Base pan of a 90 kg shop robot. Datum: robot's middle; y rearward, z from the pan's underside, 132 mm above ground.

Below, M6: casters, 46 mm square, (±198, −205), (±172, 245), 440 N each at worst; rocker hangers, 56 × 20, (±80, −155); struts, 28 apart, (±202, 152); skirt glides, 20 apart, (±221, −125), (±221, 206). M4: the brakes' hand release, (±15, 252).

Above: posts, M8, (±125, −185), (±235, 240); pillars, M6, (±115, −121), (±115, 59); driver, M4, 90 × 82, (0, 196); board, 148 × 88, (−25, −224). Cables pass the floor in grommets for 32 mm holes: (0, 128), (±62, 128), (92, 195), (−132, −228).

Walls: 10 mm switches at z 24, x ±175, y −190 and 140; battery clamp, M5, right side, y −141 and 79, z 30; charging block at the rear, boss 86 × 28, flange 40 high, M4, 110 × 22, z 33.

Wheels, 150 × 40, x ±240, rise 12 mm. With them rise the rockers' tails, x ±156 to ±214, up to y 45, the M8 screw heads on the rockers, x ±182 and ±203, y ±33, and the brake levers with their cable lugs, x ±21 to ±31, y up to ±20; the floor must be open there. Around it a skirt, 553 × 614 inside, moves 10 mm onto rubber stops, 6.4 thick at the sides, 10 at the ends. 300 yearly.

One sheet has to hold the running gear below, the battery and electronics above and the bumper's switches round its edge. I laser-cut it from 3 mm S235 and bend it up. All hole patterns then come from one cut, without a tool, and steel takes pressed-in nuts for the M6 screws.

The pan is 520 × 574 mm. That leaves 16.5 mm to the skirt at the sides and 20 at the ends: the stroke plus the stops. The walls are 40 mm high, to stiffen the floor and carry switches and clamp. The rear wall is 57 mm, since the charging block's flange reaches z 53.

The upright corners stay open for 42 mm, so nothing needs welding.

A raised wheel reaches 150 + 12 − 132 = 30 mm above the underside. Each side therefore has an arch 132 mm long, with a crown 84 mm wide cut to 32 mm, and the wheel also comes off through it. Further openings clear the drives. Powder coating with masked contact faces protects the steel.

The model, in build123d:

```python
"""Chassis tub."""

from math import cos, radians
from build123d import *

def grid(xs, ys):
    return [(x, y) for x in xs for y in ys]


def four(x, y):
    return grid((-x, x), (-y, y))


def shifted(points, by):
    return [(x + by[0], y + by[1]) for x, y in points]


STEEL = 3
PLATE = 6
CLEAR = {2: 2.4, 3: 3.4, 4: 4.5, 5: 5.5, 6: 6.6, 8: 9}  # ISO 273 medium
CLINCH = {3: (4.2, 6.3, 1.5), 4: (5.4, 7.9, 2), 5: (6.4, 8.7, 2), 6: (8.7, 11, 4)}  # hole, body, height
STANDOFF_D = 4.2
GROMMET_HOLE = 32
FLOOR_Z = 132
TUB_X, TUB_Y, TUB_H, TUB_CORNER, WHEEL_ARCH = 260, 287, 40, 42, (132, 21)  # a drive wheel comes off through its arch
WHEEL_CROWN = (84, 32, 10)  # and rises into its crown, in the tub and the battery's clamp
ROCKER_ROOM, ROCKER_ROOM_Y = (60, 66), 19  # the floor is open wherever a rocker rises through it, with its rubber stop squeezed
POSTS = grid((-125, 125), (-185,)) + grid((-235, 235), (240,))
BUMPER_Z = 156
BUMPER_X = 175
FLANK_SWITCH_Y = (-190, 140)
TONGUE_Z = 82
GLIDE_X = 236
GLIDE_Y = (-125, 206)
GLIDE_LIP = 8
GLIDE_SCREWS = grid((-15,), (-10, 10))
GLIDE_H = FLOOR_Z - TONGUE_Z + GLIDE_LIP
BARREL_HOLE = 10.3
BATTERY = (420, 270, 84)
MAT_T = 3
MAT_SQUEEZE = 0.3
BATTERY_AT = (BATTERY[0] / 2 + MAT_T - MAT_SQUEEZE - TUB_X, -31)
PILLAR_X = (-115, 115)
RAIL_Y = (BATTERY_AT[1] - 90, BATTERY_AT[1] + 90)
PILLARS = grid(PILLAR_X, RAIL_Y)
CLAMP_Z = 162
CLAMP_SCREWS = grid((-110, 110), (0,))
DOCK_Z = 165
DOCK_BOSS = (86, 28, 9)
TUB_REAR_H = 57
DOCK_SCREWS = four(55, 11)
DOCK_R = 8
SWITCH_SCREWS = grid((-15, 15), (-16,))
RELEASE_AT = (0, 236)
RELEASE_HOLE = (92, 195)
LEVER_X = 24.5
SHEATH_Y = 18
MOTOR_HOLES = grid((-62, 0, 62), (128,))
SPEED_HOLE = (-132, -228)
WHEEL_W = 40
TRACK = 480
FLANGE_X = 150
HOUSING_X = FLANGE_X + PLATE
HOUSING_W = 90
HOUSING_SCREWS = grid((182, 203), (-33, 33))
CASTER_SCREWS = four(23, 23)
FRONT_CASTER = (198, -205)
REAR_CASTER = (172, 245)
ROCKER_X = 80
PIVOT_Y = -155
HANGER_SCREWS = four(28, 10)
STRUT_L = 100
STRUT_LEAN = 30
STRUT_BLOCK_X = 202
STRUT_EYE = 20
STRUT_SCREWS = grid((0,), (-14, 14))
STRUT_Y = HOUSING_W / 2 + STRUT_EYE
BOARDS = {"Safety board": (160, 100), "Power board": (150, 110), "Lamp board": (160, 100), "LED board": (50, 150)}
BOARD_AT = {"Safety board": (-25, -224), "Power board": (-80, -65), "Lamp board": (-10, 62)}
BOARD_SCREWS = {name: four(w / 2 - 6, h / 2 - 6) for name, (w, h) in BOARDS.items()}
UNITS = {
    "Motor driver": ((120, 70, 28), 4, (-45, 45), {
        "supply": ("XT60", "+Z", -35, 22), "control": ("Micro-Fit 2x4", "+Z", 35, 22),
        **{f"{kind} {side}": (plug, "+Z", side * x, -8) for side in (-1, 1)
           for kind, plug, x in (("phases", "MR30", 49), ("brake", "Micro-Fit 2x1", 32), ("sensors", "Micro-Fit 2x6", 13))}}),
    "Safety controller": ((70, 110, 45), 4, (0,), {
        "base": ("Micro-Fit 2x8", "+X", -30, 34), "bus": ("JST XH 3", "+X", 5, 34), "buttons": ("Micro-Fit 2x3", "+X", 35, 34),
        "scanner 1": ("Micro-Fit 2x5", "-X", -30, 34), "scanner 2": ("Micro-Fit 2x5", "+Z", -20, 30),
        "left speed": ("Micro-Fit 2x4", "+X", -5, 14), "right speed": ("Micro-Fit 2x4", "+X", 20, 14)}),
    "Main fuse": ((30, 50, 26), 4, (0,), {"in": ("screw", "+X", 0, 15), "out": ("screw", "-X", 0, 15)}),
    "Image computer": ((150, 220, 80), 4, (-55, 55), {
        "supply": ("Mini-Fit 2x1", "-X", -60, 45), "net": ("RJ45", "-X", 70, 45),
        **{f"camera {k}": ("USB-A", "+X", -100 + 22 * (k % 4), 44 + 22 * (k // 4)) for k in range(7)}}),
    "Navigation computer": ((150, 200, 70), 4, (-55, 55), {
        "supply": ("Mini-Fit 2x1", "-X", -30, 50), "bus": ("Micro-Fit 2x2", "-X", -5, 50), "net": ("RJ45", "-X", 70, 45),
        "video": ("HDMI", "+Z", 25, -30), "sound": ("JST XH 2", "+Z", -20, -80),
        "inertial": ("USB-A", "+X", 75, 20), "port": ("USB-A", "+X", -86, 16), "tail": ("USB-A", "+X", 75, 50),
        **{f"mast {k}": ("USB-A", "+X", -80 + 24 * k, 38) for k in range(3)},
        **{f"top {k}": ("USB-C", "+X", -75 + 16 * k, 58) for k in range(5)}}),
    "Network switch": ((70, 110, 28), 4, (0,), {
        "supply": ("Micro-Fit 2x1", "-X", -45, 15), **{f"net {k}": ("RJ45", "-X", -22 + 21 * k, 15) for k in range(4)},
        "net 4": ("RJ45", "+X", -20, 15)}),
    "Radio": ((80, 60, 30), 4, (0,), {
        "supply": ("Micro-Fit 2x1", "+Z", 0, 0), "net": ("RJ45", "-X", 0, 18),
        "aerial 0": ("SMA", "+X", -15, 16), "aerial 1": ("SMA", "+X", 15, 16)}),
    "Antenna": ((22, 22, 20), 4, (0,), {"lead": ("lead", "-X", 0, 12)}),
    "Inertial unit": ((36, 36, 22), 4, (0,), {"data": ("USB-C", "+X", 0, 14)}),
    "Speaker": ((40, 60, 28), 4, (0,), {"lead": ("lead", "+X", 0, 20)}),
    "Depth camera": ((26, 104, 20), 3, (0,), {"data": ("USB-C", "-X", -20, 8)}),
    "Floor camera": ((26, 22, 16), 3, (0,), {"data": ("USB-C", "-Z", 0, 0)}),
    "Laser ranger": ((24, 16, 32), 3, (0,), {"data": ("USB-C", "-Z", 0, 0)}),
    "Top camera": ((22, 16, 9), 2, (0,), {"data": ("JST GH 4", "-Z", 0, 0)}),
}
DRIVER_AT = (0, 196)
FRONT = (0, -1, 0)
RIGHT = (-1, 0, 0)
STANDING = (Align.CENTER, Align.CENTER, Align.MIN)
FLIP = Rot(180, 0, 0)


def level(z):
    return Plane.XY.offset(z)


def across(x):
    """Sketch coordinates are y and z; the normal is +X."""
    return Plane.YZ.offset(x)


def facing(y):
    """Sketch coordinates are x and z; the normal is -Y."""
    return Plane.XZ.offset(-y)


def spots(frame, points, z=0):
    frame = frame.location if isinstance(frame, Plane) else frame
    return [frame * Pos(x, y, z) for x, y in points]


def holes(frame, points, d, depth):
    """Holes sunk from a face, against its normal."""
    with Locations(*spots(frame, points, -depth)):
        Cylinder(d / 2, depth, align=STANDING, mode=Mode.SUBTRACT)


def panel(plane, w, h, r=0, at=((0, 0),)):
    with BuildSketch(plane) as sketch:
        with Locations(*at):
            RectangleRounded(w, h, r) if r else Rectangle(w, h)
    return sketch.sketch


def outline(plane, points, r=0):
    area = sum(a[0] * b[1] - b[0] * a[1] for a, b in zip(points, [*points[1:], points[0]]))
    with BuildSketch(plane) as sketch:
        Polygon(*points[::1 if area > 0 else -1], align=None)
        if r:
            fillet(sketch.vertices(), r)
    return sketch.sketch


def cut(sketch, depth, both=False):
    extrude(sketch, amount=depth, both=both, mode=Mode.SUBTRACT)


def bent(plane, points, t, width, radius=None):
    """A bent strip, centred on the plane. The points lie on one of its faces, and the metal lies to their left."""
    radius = radius or t
    corners = [Vector(p) for p in points]
    ways = [(b - a).normalized() for a, b in zip(corners, corners[1:])]
    lefts = [Vector(-w.Y, w.X) for w in ways]
    mitres = [lefts[0], *((a + b) / (1 + a.dot(b)) for a, b in zip(lefts, lefts[1:])), lefts[-1]]
    others = [p + m * t for p, m in zip(corners, mitres)]
    with BuildSketch(plane) as section:
        Polygon(*corners, *others[::-1], align=None)
        for k in range(1, len(points) - 1):
            inner, outer = (others[k], corners[k]) if ways[k - 1].cross(ways[k]).Z > 0 else (corners[k], others[k])
            fillet(section.vertices().sort_by_distance(inner)[0], radius)
            fillet(section.vertices().sort_by_distance(outer)[0], radius + t)
    extrude(section.sketch, amount=width / 2, both=True)


def ear_screws(unit):
    (_, depth, _), m, xs, _ = UNITS[unit]
    return grid(xs, (-depth / 2 - m - 2, depth / 2 + m + 2))


CLAMP_SEAT = Plane((-TUB_X, BATTERY_AT[1], CLAMP_Z), FRONT, RIGHT).location
RELEASE_SEAT = Pos(*RELEASE_AT, FLOOR_Z) * FLIP
GLIDE_SEATS = [Pos(x, y, FLOOR_Z - GLIDE_H) * Rot(0, 0, 180 * (x < 0)) for x, y in grid((-GLIDE_X, GLIDE_X), GLIDE_Y)]
CASTER_SEATS = {(end, side): Pos(side * x, y) for end, (x, y) in (("front", FRONT_CASTER), ("rear", REAR_CASTER)) for side in (1, -1)}
STRUT_SEATS = {side: Pos(side * STRUT_BLOCK_X, STRUT_Y + STRUT_L * cos(radians(STRUT_LEAN)), FLOOR_Z) * FLIP for side in (1, -1)}
FLOOR_NUTS = [Pos(spot.position.X, spot.position.Y, FLOOR_Z) * FLIP
              for seats, points in ((CASTER_SEATS.values(), CASTER_SCREWS), (STRUT_SEATS.values(), STRUT_SCREWS), (GLIDE_SEATS, GLIDE_SCREWS),
                                    ([Pos(x, PIVOT_Y) for x in (-ROCKER_X, ROCKER_X)], HANGER_SCREWS))
              for seat in seats for spot in spots(seat, points)]

x, y, top = TUB_X - TUB_CORNER, TUB_Y - TUB_CORNER, level(STEEL)
flat_x, flat_y = TUB_X - 2 * STEEL, TUB_Y - 2 * STEEL
with BuildPart() as tub:
    bent(Plane.XZ, [(-TUB_X, TUB_H), (-TUB_X, 0), (TUB_X, 0), (TUB_X, TUB_H)], STEEL, 2 * y)
    bent(Plane.YZ, [(-TUB_Y, TUB_H), (-TUB_Y, 0), (TUB_Y, 0), (TUB_Y, TUB_REAR_H)], STEEL, 2 * x)
    extrude(outline(Plane.XY, [(flat_x, y), (x, flat_y), (-x, flat_y), (-flat_x, y), (-flat_x, -y), (-x, -flat_y), (x, -flat_y), (flat_x, -y)]), amount=STEEL)
    for side in (-1, 1):
        cut(panel(Plane.XY, WHEEL_W + 28, WHEEL_ARCH[0], 6, [(side * (TRACK / 2 + 10), 0)]), WHEEL_ARCH[1])
        cut(panel(across(side * TUB_X), WHEEL_CROWN[0], 2 * WHEEL_CROWN[1], WHEEL_CROWN[2]), STEEL, both=True)
        cut(panel(Plane.XY, 60, HOUSING_W + 6, 6, [(side * (HOUSING_SCREWS[0][0] + 20), 4)]), STEEL)  # the drive's screws rise into it
        cut(panel(Plane.XY, *ROCKER_ROOM, 6, [(side * (HOUSING_X + 25), ROCKER_ROOM_Y)]), STEEL)  # and the rocker's tail
        holes(facing(side * (TUB_Y - STEEL / 2) - STEEL), grid((-BUMPER_X, BUMPER_X), (BUMPER_Z - FLOOR_Z,)), BARREL_HOLE, 2 * STEEL)
        holes(across(side * (TUB_X - STEEL / 2) + STEEL), grid(FLANK_SWITCH_Y, (BUMPER_Z - FLOOR_Z,)), BARREL_HOLE, 2 * STEEL)
    cut(panel(Plane.XY, 2 * LEVER_X + 24, 2 * SHEATH_Y + 24, 6), STEEL)  # over the brakes' levers
    holes(top, [tuple(nut.position)[:2] for nut in FLOOR_NUTS], CLINCH[6][0], STEEL)
    holes(Pos(0, 0, -FLOOR_Z) * CLAMP_SEAT, CLAMP_SCREWS, CLINCH[5][0], STEEL)
    holes(Pos(0, 0, -FLOOR_Z) * RELEASE_SEAT, SWITCH_SCREWS, CLINCH[4][0], STEEL)
    holes(top, POSTS, CLEAR[8], STEEL)
    holes(top, [*MOTOR_HOLES, RELEASE_HOLE, SPEED_HOLE], GROMMET_HOLE, STEEL)
    holes(top, PILLARS, CLEAR[6], STEEL)
    holes(top, shifted(ear_screws("Motor driver"), DRIVER_AT), CLINCH[4][0], STEEL)
    holes(top, shifted(BOARD_SCREWS["Safety board"], BOARD_AT["Safety board"]), STANDOFF_D, STEEL)
    dock = (0, DOCK_Z - FLOOR_Z)
    cut(panel(facing(TUB_Y), DOCK_BOSS[0] + 0.6, DOCK_BOSS[1] + 0.6, DOCK_R, [dock]), STEEL)
    holes(facing(TUB_Y - STEEL), shifted(DOCK_SCREWS, dock), CLINCH[4][0], STEEL)

result = tub.part
```
